- Job: the outer wall of a small electric motor. It holds the stator, sets the distance between the two end caps and carries the stator's heat away.
- Stator: a bonded stack of steel sheets, 56.95 mm in diameter and 50 long, starting 2.5 mm from the front end. It runs up to 80 K above the air.
- Aluminium end caps: spigots of 56.98 mm enter 2.2 mm at the front and 2.5 at the rear. The caps' shoulders stand 59 mm apart and are 63 mm across.
- Clamping: four screws between the caps pull 1.2 kN each.
- Torque reaction: 1.35 N m at peak.
- Dry, dusty halls; the outside is visible and handled.
- 1,500 a year.

Since the stack is bonded in, the wall should grow with it. Steel does; aluminium would open the fit by 57 × 11×10⁻⁶ × 80 = 0.05 mm, as much as the whole clearance. So the tube is S235, bored and turned from drawn tube and faced to length.

One bore, 57 H7 from end to end, takes the stack and both spigots, which keeps the caps in line without any step. The outside is 59 mm, which leaves a 1 mm wall. The four screws load it with 4.8 kN, or 26 MPa over its 182 mm² section.

All edges are broken by 0.3 mm: inside to lead in the spigots, outside for the hand and the paint. That leaves a 0.4 mm land at each end, which bears 66 MPa, still low for steel on an aluminium cap. The outside is painted against rust, with the fits masked.

The model, in CadQuery:

```python
"""Body tube."""

import cadquery as cq

TUBE_L = 59
TUBE_D = 59
TUBE_BORE = 57  # H7
SEAM = 0.3  # the tube's broken edge, where it meets a cap
LEAD_IN = 0.3

tube = (
    cq.Workplane("XY")
    .circle(TUBE_D / 2)
    .circle(TUBE_BORE / 2)
    .extrude(TUBE_L)
    .edges("%CIRCLE")
    .edges(cq.selectors.RadiusNthSelector(-1))
    .chamfer(SEAM)
    .edges("%CIRCLE")
    .edges(cq.selectors.RadiusNthSelector(0))
    .chamfer(LEAD_IN)
)

result = tube
```
